- One of two pins that enter a reticle pod's latch and turn it; 300 a year.
- Datum: top face of the steel hub that carries the pin. The pod's seat is 0.2 mm above it.
- Hub: reamed blind hole, Ø3.15 mm, 6.66 mm deep, flat floor, mouth opened to Ø3.4 mm.
- The pod's standard fixes the working end: Ø3.175 ±0.025 mm, spherical tip, 9.14 ±0.25 mm above the seat.
- Side load near the tip, 7.75 mm above the datum: 64 N in use, 298 N if the latch jams and the operator keeps pushing. It must not bend.
- Clean-room air, wiped with isopropanol and water; no plating that could flake.

The standard sets the diameter, so only the material can answer the jam load. The hole's opened mouth lets the pin bend from just below the hub's face, about 7.9 mm from the load: 298 × 7.9 / 3.14 = 750 MPa. That is far beyond annealed 304. 17-4PH aged to H900 yields at about 1,170 MPa and needs no plating.

The pin is one plain diameter, 3.175 mm, over its whole length, so it can be turned, aged and then ground to size. In the 3.15 mm hole it has 0.025 mm of interference. A taper 0.8 mm long starts the press.

It is 16 mm long: 6.66 mm to the hole's floor, 0.2 mm up to the seat and 9.14 mm above it. The floor sets the height, with no gauge needed. The upper end is a full hemisphere.

CAD program (build123d, mm):

```python
"""Latch pin."""

from build123d import *

LATCH_D = 3.175
LATCH_H = 9.14
LEAD_L, LEAD_IN = 0.8, 0.3  # taper on pressed ends
HUB_SINK = 0.2
LATCH_L = 16
LATCH_DEPTH = LATCH_L - LATCH_H - HUB_SINK


def shank(d, length):
    """Half the section of a pressed end below z = 0, with its lead-in."""
    return (0, -length), (d / 2 - LEAD_IN, -length), (d / 2, LEAD_L - length), (d / 2, 0)


d = LATCH_D
height = LATCH_H + HUB_SINK
shank_d = LATCH_D
shank_l = LATCH_DEPTH

r = d / 2
with BuildPart() as pin:
    with BuildSketch(Plane.XZ):
        with BuildLine():
            Polyline(*dict.fromkeys([(0, height), *shank(shank_d, shank_l), (r, 0), (r, height - r)]))
            RadiusArc((0, height), (r, height - r), r)
        make_face()
    revolve(axis=Axis.Z)

result = pin.part
```
